In a drone's direct-drive motor, one M6 screw in the shaft's lower end holds the rotor down against its own lift. This part passes the screw's pull to the bearing.

- The bearing is a 6002. Its inner ring has a 15 mm bore and a 20.4 mm shoulder, and turns with the shaft; the outer ring stands still and must not be touched.
- The shaft's end lies 0.5 mm inside the ring's lower face.
- The screw has a button head, 10.5 mm across.
- The surrounding hole in the motor mount is 27 mm in diameter.
- Rotor thrust reaches 260 N, on top of the screw's clamping force, at up to 3,700 rpm.
- Water can drain past it.
- 360 a year.

The shaft stops short of the ring's face, so a flat disc bears on the ring alone and the screw clamps the whole stack of rings. That makes the outside diameter the main choice. At 19 mm it overlaps the 15 mm bore by 2 mm all round and stays inside the 20.4 mm shoulder, clear of the outer ring. It also has 4 mm of air to the hole in the mount.

The disc spans from the screw's head to the ring, so it bends; I make it 3 mm thick. At 10 N·m, usual for M6, the screw pulls with about 9,000 N. With the thrust that makes 9,260 N on an arm of (15 - 10.5) / 2 = 2.25 mm, or 9,260 x 2.25 / 2π = 3,316 N·mm per radian. The stress at the bore's edge is then 6 x 3,316 / (3² x 3.3 x ln(9.5 / 3.3)) = 634 MPa. The bore is 6.6 mm, a normal clearance for M6.

Stainless steel 303 turns easily and stands the wet, but it yields at about 240 MPa: at that torque the disc would dish for good, and the screw would lose some of its clamping force. So the disc is of stainless steel 17-4 PH, aged to H1025, which yields at 1,000 MPa, nearly 1.6 times the stress, and stands the wet too. It is turned from bar that is already aged, so no heat treatment follows; it cuts more slowly than 303, which matters little at 360 a year. The face towards the bearing is turned and the other is parted off. A 0.5 mm chamfer breaks the outer edge on the screw's side.

The model, in CadQuery:

```python
"""End washer, of stainless steel 17-4 PH H1025, drawn upside down: the face towards the bearing is at z = 0, and the screw's head bears on the face at z = 3."""

import cadquery as cq

CLEAR = {3: 3.4, 4: 4.5, 5: 5.5, 6: 6.6}
END_WASHER_T = 3

result = (
    cq.Workplane("XY")
    .circle(9.5)
    .extrude(END_WASHER_T)
    .faces(">Z")
    .edges()
    .chamfer(0.5)
    .faces("<Z")
    .workplane()
    .hole(CLEAR[6])
)
```
